The shaft of a drone's outrunner motor guides the turning bell and holds it down against the propeller's lift, up to 150 N. Torque goes from the bell straight into the propeller hub, not through the shaft.

Heights are from the lower bearing's underside:
- Bearings 6001 (12 mm bore) at 0 to 8 and 19 to 27, with a spacer between their inner rings
- Bell: 12 mm bore from 27 to 35, to be pressed on
- Propeller hub: sits on the bell at 35 and needs centring in its 16 mm bore, 5 mm deep
- A 12 x 1 circlip under the lower bearing
- Speed controller: top at −8.5

The shaft goes in from above. Wash water can reach it. Make 1,600 a year.

Lift tries to pull the bell off upward, so the shaft has a head above it. The bell pushes on the head, and the circlip passes the load to the lower bearing's inner ring. The press fit doesn't have to carry thrust. The circlip's groove is 11.5 mm in diameter: 150 N on its 9.2 mm² shoulder is 16 MPa.

The same head, 15.94 mm across and 2.5 mm high, centres the propeller hub.

The bearing length is 12.005 mm and the bell's seat 12.04 mm, so the bearings need only a light press and the bell gets the hard one. Both seats are ground, since turning alone would not hold these fits reliably.

With no torque to carry, the shaft can be hollow: a 7 mm bore runs up to the bell and saves about 9 g. It stays solid where the bell grips. Stainless 303 turns well and resists wash water. The end stands 5 mm clear of the controller.

The model, in CadQuery:

```python
"""Motor shaft, head up. The lower bearing's underside is at z = 11 (POD_TOP), so heights here are 11 more than in the brief."""

import cadquery as cq

POD_TOP = 11
SHAFT_D = 12
BEARING_TOP = 38
JOURNAL = 12.005
SHAFT_PRESS = 12.04
SHAFT_BORE = 7
BELL_TOP = 46
PILOT_D = 16


def turned(profile):
    """A profile of (radius, height) revolved about the z axis."""
    return cq.Workplane("XZ").polyline(profile).close().revolve(360, (0, 0, 0), (0, 1, 0))


def ring(outside, bore, low, high):
    return cq.Workplane("XY").workplane(offset=low).circle(outside / 2).circle(bore / 2).extrude(high - low)


SHAFT_END, SHAFT_HEAD, CIRCLIP_GROOVE = POD_TOP - 3.5, BELL_TOP + 2.5, (11.5, POD_TOP - 1.1, POD_TOP)  # groove for DIN 471 12 x 1
SHAFT_PROFILE = [(SHAFT_D / 2 - 0.5, SHAFT_END), (JOURNAL / 2, SHAFT_END + 0.8), (JOURNAL / 2, BEARING_TOP + 0.3), (SHAFT_PRESS / 2, BEARING_TOP + 0.8),
                 (SHAFT_PRESS / 2, BELL_TOP), (PILOT_D / 2 - 0.03, BELL_TOP), (PILOT_D / 2 - 0.03, SHAFT_HEAD)]

r = SHAFT_BORE / 2
bore = turned([(0, SHAFT_END - 1), (r, SHAFT_END - 1), (r, BEARING_TOP - 0.6 * r), (0, BEARING_TOP)])

result = (
    turned([(0, SHAFT_END), *SHAFT_PROFILE, (0, SHAFT_HEAD)])
    .cut(ring(PILOT_D, *CIRCLIP_GROOVE))
    .cut(bore)
)
```
